Over the electronics of a small school robot goes a body that pupils put on last, and that must bear a child leaning on its top with 110 N. It is held at four points by keyed studs, 9.9 mm round over 8.1 square, that clamp 3 mm of it: ±40 mm from the centreline, against uprights whose outer faces lie 54.5 mm ahead of and behind the centre. Taking the studs' height as zero, the tray inside is 103 × 63 mm and 18 high, a plug reaches 24 and loops of wire 41 mm near the middle; leads enter in front at 21 mm within ±17, and switch and charging socket at the back need ±19 mm from 3 to 18. A wall stands 71 mm ahead of the centre, and 5,000 are made a year.

A load on top and four supports at the ends ask for a dome. The ridge stands 63.5 mm above the studs in the middle, well over the wires, and falls to 30.5 mm at both ends. From there four rounded ears run down to the studs and take 27.5 N each. The dome's stiffness is to be proved by test.

The walls are about 2.2 mm in the middle and thicken to about 3 toward the ends. The flat end faces are 2.9, which with their draft fill the studs' 3 mm grip. The body is 115 mm long, so the wall in front stays clear.

Each end has an arch 60 mm wide and 25.5 high. In front it passes the leads, and behind it leaves switch and socket free. One shape serves both ends.

ABS is moulded with the parting along the skirts' lower edges. A slide at each end forms the flat face, pierces the ears and closes the arch.

The part in build123d (millimetres):

```python
"""Shell."""

import math
from functools import cache
from build123d import *

PITCH = 20  # hole grid
HOLE_D, HOLE_SQUARE = 10.2, 8.4  # a round hole laid over a square one
DRAFT = 0.6
SHELL_L, SHELL_WALL, SHELL_END_WALL = 57.5, 2.2, 2.9  # with its draft, an ear fills a bolt's grip as a plate does
SHELL_MIDDLE = [(0, 63.5), (50.5, 49.5), (66, 30)]  # y and z of ridge, shoulder and skirt
SHELL_END = [(0, 30.5), (33, 20), (53, 3.5)]
SKIRT_Z, SKIRT_R, SHELL_FOOT = 7.5, 3, -11
SHELL_EAR_Z = SHELL_END[2][1] - 0.5  # where the ears leave the skirts
ARCH_W, ARCH_Z, ARCH_SIDE_Z = 60, 25.5, 19
SIDES = (-1, 1)  # left, right


def polar(radius, angle):
    return radius * math.cos(math.radians(angle)), radius * math.sin(math.radians(angle))


def lean(height, angle=DRAFT):
    return height * math.tan(math.radians(angle))


@cache
def keyed_outline(diameter=HOLE_D, square=HOLE_SQUARE):
    with BuildSketch() as outline:
        Circle(diameter / 2)
        Rectangle(square, square)
    return outline.sketch


def shell_body(inside=False):
    """Loft through sections with a ridge, two shoulders and two skirts; inside gives the room under it."""
    length = SHELL_L - SHELL_END_WALL * inside
    middle = [(y - inside * dy * SHELL_WALL, z - inside * dz * SHELL_WALL) for (y, z), (dy, dz) in zip(SHELL_MIDDLE, ((0, 1.05), (0.6, 0.9), (1, 0.35)))]
    end = [(y - inside * dy, z - inside * dz) for (y, z), (dy, dz) in zip(SHELL_END, ((0, 0.3), (0.8, 0.2), (1.5, -0.6)))]
    foot = SHELL_FOOT - 2 * inside
    sections = []
    for k in range(-9, 10):
        t = math.sin(k * math.pi / 22) / math.sin(9 * math.pi / 22)
        fall = 0.15 * t ** 2 + 0.35 * t ** 4 + 0.5 * t ** 8
        shares = ((0, fall), (fall, fall), (0.55 * t ** 4 + 0.45 * t ** 6, 0.2 * t ** 2 + 0.8 * t ** 4))  # of the way inward and downward
        ridge, shoulder, skirt = (Vector(a[0] + (b[0] - a[0]) * inward, a[1] + (b[1] - a[1]) * down) for a, b, (inward, down) in zip(middle, end, shares))
        hem = Vector(skirt.X + lean(skirt.Y - foot, 1.5), foot)

        def place(p, side):
            return Vector(t * (length - lean(p.Y)), side * p.X, p.Y)

        def crown(a, b, rise):
            return (a + b) / 2 + Vector(a.Y - b.Y, b.X - a.X).normalized() * rise

        flank = Edge.make_three_point_arc(skirt, crown(shoulder, skirt, 0.2 + 0.9 * fall), shoulder)
        blend = 0 if inside else lean(SKIRT_R, (skirt - hem).get_angle(flank % 0) / 2)  # on either side of the skirt's crease
        below, above = skirt + (hem - skirt).normalized() * blend, flank @ (blend / flank.length)
        edges = [Edge.make_line(place(hem, -1), place(hem, 1))]
        for side in (1, -1):
            wall = Edge.make_line(place(hem, side), place(below, side))
            run = [wall, *([Edge.make_tangent_arc(wall @ 1, wall % 1, place(above, side))] if blend else []),
                   Edge.make_three_point_arc(*(place(p, side) for p in (above, flank @ 0.5, shoulder))),
                   Edge.make_three_point_arc(*(place(p, side) for p in (shoulder, crown(ridge, shoulder, 0.3 + 1.9 * fall), ridge)))]
            edges += run[::side]
        sections.append(Wire(edges))
    return Solid.make_loft(sections)


def shell_openings():
    """What is trimmed off below the skirts, beside the ears and in the two arches."""
    ear, span, corner = 2 * PITCH, SHELL_L - SHELL_END_WALL, SHELL_EAR_Z
    with BuildPart() as trim:
        with BuildSketch(Plane.XZ) as skirt:
            Polygon((-span + 0.3, -20), (span - 0.3, -20), (span - 0.3, corner), (span - 4.5, SKIRT_Z), (4.5 - span, SKIRT_Z), (-span + 0.3, corner), align=None)
            fillet([v for v in skirt.vertices() if v.Y > SKIRT_Z - 0.1], 6)
        extrude(amount=80, both=True)
        for end in SIDES:
            with BuildSketch(Plane.YZ.offset(end * (span - 4))) as ears:
                with Locations((0, -20)):
                    Rectangle(160, 20 + corner, align=(Align.CENTER, Align.MIN))
                with BuildLine():
                    side_y = ARCH_W / 2 - lean(ARCH_SIDE_Z, 1)
                    Polyline((-side_y, ARCH_SIDE_Z), (-ARCH_W / 2, 0), (ARCH_W / 2, 0), (side_y, ARCH_SIDE_Z))
                    ThreePointArc((side_y, ARCH_SIDE_Z), (0, ARCH_Z), (-side_y, ARCH_SIDE_Z))
                make_face()
                fillet([v for v in ears.vertices() if abs(v.Y - ARCH_SIDE_Z) < 0.1], 8)
                for side in SIDES:
                    with Locations((side * ear, 0)):
                        Circle(PITCH / 2, mode=Mode.SUBTRACT)
                    x, z = polar(PITCH / 2, -28)
                    Polygon(*[(side * a, b) for a, b in ((ARCH_W / 2, 0), (ear, 0), (ear + x, z), (SHELL_END[2][0] + 0.3, corner), (ARCH_W / 2, corner))][::side],
                            align=None, mode=Mode.SUBTRACT)
            extrude(amount=end * 12)
    return trim.part


with BuildPart() as shell:
    add(shell_body())
    add(shell_body(inside=True), mode=Mode.SUBTRACT)
    add(shell_openings(), mode=Mode.SUBTRACT)
    with BuildSketch(Plane.YZ):
        with Locations((-2 * PITCH, 0), (2 * PITCH, 0)):
            add(keyed_outline())
    extrude(amount=SHELL_L + 1, both=True, mode=Mode.SUBTRACT)

result = shell.part
```
